- The visible lower jaw of an animated dragon's head: green, scaly, and soft to a visitor's hand.
- Datum: the jaw's pivot; x ahead, z up.
- Steel inside: a flat loop of 10 mm rod, 44 mm wide, from the pivot to x = 265, with the rod's middle at z = -15. It takes all loads, and the hide is glued to it.
- The skull's steel sides, 78 mm apart outside, stand at the pivot. The jaw swings through 30° round them.
- On top, a flat mouth lining is glued on at z = -7.
- The upper lips are 97, 77 and 55 mm from the middle at x = 72, 160 and 260. The jaw closes inside them.
- Underneath, four foam spikes with 52 mm round roots are glued on at (198, ±27, -38) and (82, ±48, -54).
- Behind, it folds against the soft throat.
- 60 a year.

Self-skinning foam gives softness, scales and colour in one shot, and 60 a year pay for a mould. The flat top at z = -7 is the parting face: everything below it tapers away, so a two-part mould with no slides is enough.

The jaw is 324 mm long. Its half width goes from 101 mm at the pivot to 66 at x = 160 and 14 at the chin, which keeps it inside the upper lips. It is up to 70 mm deep.

From the top, a bed 13 mm deep and 44 mm wide takes the steel loop. The lining then covers it, and from x = 28 on, 25 mm or more of foam lies under the rod, or 18 mm over the front spikes' sockets. Round the pivot, the hide is hollow, 182 mm wide at the top, and clears the skull's sides by 52 mm each.

A solid back end would jam against the throat as the jaw opens. There the hide thins to a lip 26 mm long, 9 mm thick at its edge and up to 14 at its root, which folds. Four flat-bottomed round sockets locate the spikes for gluing.

The part in CadQuery (millimetres):

```python
"""Jaw hide, as it lies in its mould: the origin is in the flat top, 7 mm under the pivot; X points ahead, Y down and Z to the left.
A limb's belly and back are here the jaw's two upper edges, and its flank is the underside."""

import math
import cadquery as cq

JAW_LIP = (26, 9)  # the jaw's hide ends in a lip that folds against the throat: length, wall
JAW_TOP = -7
JAW_ROWS = [(324, 14, 16), (315, 30, 30), (282, 40, 38), (220, 51, 48), (160, 66, 60), (100, 84, 70), (50, 97, 70), (0, 101, 62)]  # x, half width, depth
BARB_ROWS = [(0, 0, 26), (40, 3, 25), (84, 19, 17), (117, 46, 8), (130, 67, 2.5)]
BARB_SEATS, BARB_HEADING = [(198, 27, -38), (82, 48, -54)], 152  # under the jaw; the way they curve
HEAVY_ROD = 10
SKULL_GAP = 72
JAW_HUB = (20, 14, 66)
JAW_LOOP = (17, 260)


def polar(r, angle):
    return r * math.cos(math.radians(angle)), r * math.sin(math.radians(angle))


def blend(marks, rows, s):
    """The row at s, on a smooth curve through rows that stand at marks."""
    k = min(max(sum(mark <= s for mark in marks) - 1, 0), len(rows) - 2)
    h = marks[k + 1] - marks[k]
    t = (s - marks[k]) / h

    def slope(i):
        a, b = max(i - 1, 0), min(i + 1, len(rows) - 1)
        return [(v - u) / (marks[b] - marks[a]) for u, v in zip(rows[a], rows[b])]

    return [(1 + 2 * t) * (1 - t) ** 2 * a + t * (1 - t) ** 2 * h * p + t * t * (3 - 2 * t) * b + t * t * (t - 1) * h * q
            for a, b, p, q in zip(rows[k], rows[k + 1], slope(k), slope(k + 1))]


class Limb:
    """Half of a smooth body, on the +Y side of its own XZ plane. s runs along it; the angle runs from its belly (0) to its back (180)."""

    def __init__(self, rows):
        self.rows = rows
        self.marks = [0]
        for a, b in zip(rows, rows[1:]):
            self.marks.append(self.marks[-1] + (math.dist(a[:2], b[:2]) + math.dist(a[2:4], b[2:4])) / 2)
        self.length = self.marks[-1]

    def row(self, s):
        return blend(self.marks, self.rows, s)

    def plates(self, s):
        return self.row(s)[5]

    def point(self, s, angle, wall=0):
        x0, z0, x1, z1, half = self.row(s)[:5]
        c, y = polar(1, angle)
        c *= 1 - 2 * wall / math.hypot(x1 - x0, z1 - z0)
        return cq.Vector((x0 + x1 + c * (x0 - x1)) / 2, y * (half - wall), (z0 + z1 + c * (z0 - z1)) / 2)

    def ring(self, s, wall=0, sides=20):
        return [self.point(s, 360 * (k + 0.5) / sides, wall) for k in range(sides)]


def band(a, b):
    """Facets between two rows of as many points."""
    return [t for p, q, r, s in zip(a, a[1:], b, b[1:]) for t in ((p, q, s), (p, s, r)) if t[0] is not t[1] and t[1] is not t[2] and t[2] is not t[0]]


def closed(facets):
    faces = [cq.Face.makeFromWires(cq.Wire.makePolygon(f, close=True)) for f in facets]
    return cq.Solid.makeSolid(cq.Shell.makeShell(faces))


def sheath(rings):
    """A solid through closed rings of points: the room that is hollowed out of a hide."""
    return closed([rings[0], rings[-1], *(f for a, b in zip(rings, rings[1:]) for f in band([*a, a[0]], [*b, b[0]]))])


def scaled(limb, pitch, across, relief, plate_rows=4, crest=14):
    """A limb as a solid with its surface detail: belly plates, staggered rows of scales, and a crest of small plates."""
    rows = plate_rows * max(round(limb.length / pitch / plate_rows), 1)
    step, last = limb.length / rows, 2 * across

    def raised(s, angle, height):
        p = limb.point(s, angle)
        along, round_ = limb.point(s + 1, angle) - p, limb.point(s, angle + 1) - limb.point(s, angle - 1)
        out = along.cross(round_).normalized() if 0 < angle < 180 else along.cross(cq.Vector(0, 90 - angle, 0)).normalized()
        out = out * math.copysign(height * min(along.Length, 1), out.dot(p - (limb.point(s, 0) + limb.point(s, 180)) * 0.5))
        return p + out

    def peak(s, angle):
        """A scale's ridge leans toward the flank, so that it leaves the mould."""
        p = limb.point(s, angle)
        out = raised(s, angle, relief) - p
        return p + out * 0.45 + cq.Vector(0, 0.55 * out.Length ** 2 / max(out.y, 0.6 * out.Length), 0)

    def angle_at(s, j):
        return limb.plates(s) + (180 - crest - limb.plates(s)) * j / last

    corners = [[limb.point(k * step, angle_at(k * step, j)) for j in range(last + 1)] for k in range(rows + 1)]

    facets = []
    for k in range(rows + 1):
        for j in range((k + 1) % 2, last + 1, 2):
            around = [corners[a][b] for a, b in ((k - 1, j), (k, j - 1), (k + 1, j), (k, j + 1)) if 0 <= a <= rows and 0 <= b <= last]
            if len(around) == 3:
                facets.append(around)
                continue
            root, left, tip, right = around
            s = (k + 0.56) * step
            a, b = (peak(s, angle_at(s, j + way * 0.4)) for way in (-1, 1))
            facets += [(root, left, a), (root, a, b), (root, b, right), (left, tip, a), (a, tip, b), (b, tip, right)]

    def plating(j, period, shares, height, bulge):
        """Overlapping plates from the edge j of the scales to the parting."""
        rings = []
        for k in range(0, rows + 1, 2):
            lifts = [(0, k % period / period)] if k % period or k in (0, rows) else [(-0.13 * step, 1), (0, 0)]
            for back, lift in lifts:
                ring = []
                for share in shares:
                    s = k * step + back + bulge * (1 - share ** 2) * (0 < k < rows)
                    angle = limb.plates(s) * share if j == 0 else 180 - crest * share
                    ring.append(raised(s, angle, height * lift ** 0.7))
                rings.append([*ring, corners[k][j]])
        facets.extend(f for a, b in zip(rings, rings[1:]) for f in band(a, b))
        return rings

    belly = plating(0, plate_rows, (0, 0.2, 0.4, 0.58, 0.76, 0.93), 1.7 * relief, 0.22 * plate_rows * step)
    back = plating(last, 2, (0, 0.4, 0.75) if crest > 30 else (0, 0.7), 1.5 * relief, 0.6 * step)
    ends = [[*belly[n], *corners[n][2:last:2], *back[n][::-1]] for n in (0, -1)]
    return closed([*facets, *ends, [r[0] for r in belly + back[::-1]]])


def carved(form, *cuts):
    return max(form.cut(*cuts).Solids(), key=lambda s: s.BoundingBox().DiagonalLength)


def barb_seat(x, y, z, side):
    """The room of a barb's root, from its seat down; side is 1 on the left and -1 on the right."""
    c, s = polar(1, BARB_HEADING)
    plane = cq.Plane(origin=(x, JAW_TOP - z, side * y), xDir=(-side * s, 0, c), normal=(0, 1, 0))
    return cq.Workplane(plane).circle(BARB_ROWS[0][2] + 0.2).extrude(60).val()


limb = Limb([(x, -half, x, half, depth, 8) for x, half, depth in JAW_ROWS])
seats = [barb_seat(*seat, side) for seat in BARB_SEATS for side in (1, -1)]
form = carved(scaled(limb, 12, 8, 2.4, plate_rows=2, crest=8), *seats)

half, reach = JAW_LOOP
floor, wide = -JAW_HUB[0] / 2 - HEAVY_ROD, half + HEAVY_ROD / 2
bed = (
    cq.Workplane("XZ", origin=(0, JAW_TOP - floor, 0))
    .polyline([(0, -wide), *((reach - half + c, s) for c, s in (polar(wide, a) for a in range(-90, 91, 30))), (0, wide)])
    .close()
    .extrude(-floor)
)
block = cq.Workplane(origin=(0, JAW_TOP - 10, 0)).box(2 * JAW_LIP[0] + 4, 36, SKULL_GAP + 24, centered=(True, False, True))
lip = sheath([[cq.Vector(x, p.y, p.z) for p in limb.ring(limb.length, JAW_LIP[1])] for x in (-5, JAW_LIP[0])])

# A hide: its form less its room.
result = cq.Workplane(obj=form.cut(block.val(), bed.val(), lip))
```
